- Connects a folding stay to the underside of a push handle's sleeve.
- Datum: the sleeve's axis. The sleeve is a steel tube, 22 mm outside.
- The stay turns on an M6 bolt, square to the sleeve and 31.9 mm below its axis.
- The stay's leg is a 16 mm tube beside the lug, its centre 10 mm inboard of the sleeve's axis, with a 0.5 mm spring washer between. With its end plug it reaches 12 mm beyond the bolt.
- With the operator leaning on the handle, the stay pushes with 260 N, 73° to the sleeve.
- Weather and mud; 120 per year.

The stay lies beside the lug, so the load is off-centre: 260 N on a 10 mm arm bends the plate sideways with 2.6 N·m. That fixes the thickness. At the bolt hole 17.7 mm of width is left; in 3 mm plate its modulus is 26.5 mm³, so the bending stress stays just below 100 MPa even if that section took everything. S235 is enough and welds to the sleeve.

Three millimetres also fits the space. Centred under the sleeve, the plate's face is 0.5 mm from the stay's tube, just the washer.

The plate widens from about 20 mm at the tip to 32 mm at the sleeve, for a longer weld. The bolt is 20.9 mm below the sleeve's underside. The stay's plugged end sweeps about 14 mm round the bolt, so it clears the sleeve by 7 mm.

Flat, with one 6.2 mm hole, the lug is simply laser-cut.

CAD program (CadQuery, mm):

```python
"""Stay lug.

The origin is on the bolt's axis, midway through the plate. x runs along the sleeve and y up towards it; the sleeve's axis is at y = 31.9.
SLEEVE_N and the second figure of STAY_PIN are heights from the axis of the handle's leg, which runs inside the sleeve.
"""

import cadquery as cq

SLEEVE_D = 22
SLEEVE_N = 0.9
STAY_PIN = (427, -31)
LUG_T = 3

foot = SLEEVE_N - STAY_PIN[1] - SLEEVE_D / 2
lug = (
    cq.Workplane("XY")
    .polyline([(-16, foot), (-10, -10), (10, -10), (16, foot)])
    .close()
    .extrude(LUG_T / 2, both=True)
    .edges("|Z")
    .edges("<Y")
    .fillet(8)
    .faces(">Z")
    .workplane(origin=(0, 0, 0))
    .hole(6.2)
)

result = lug
```
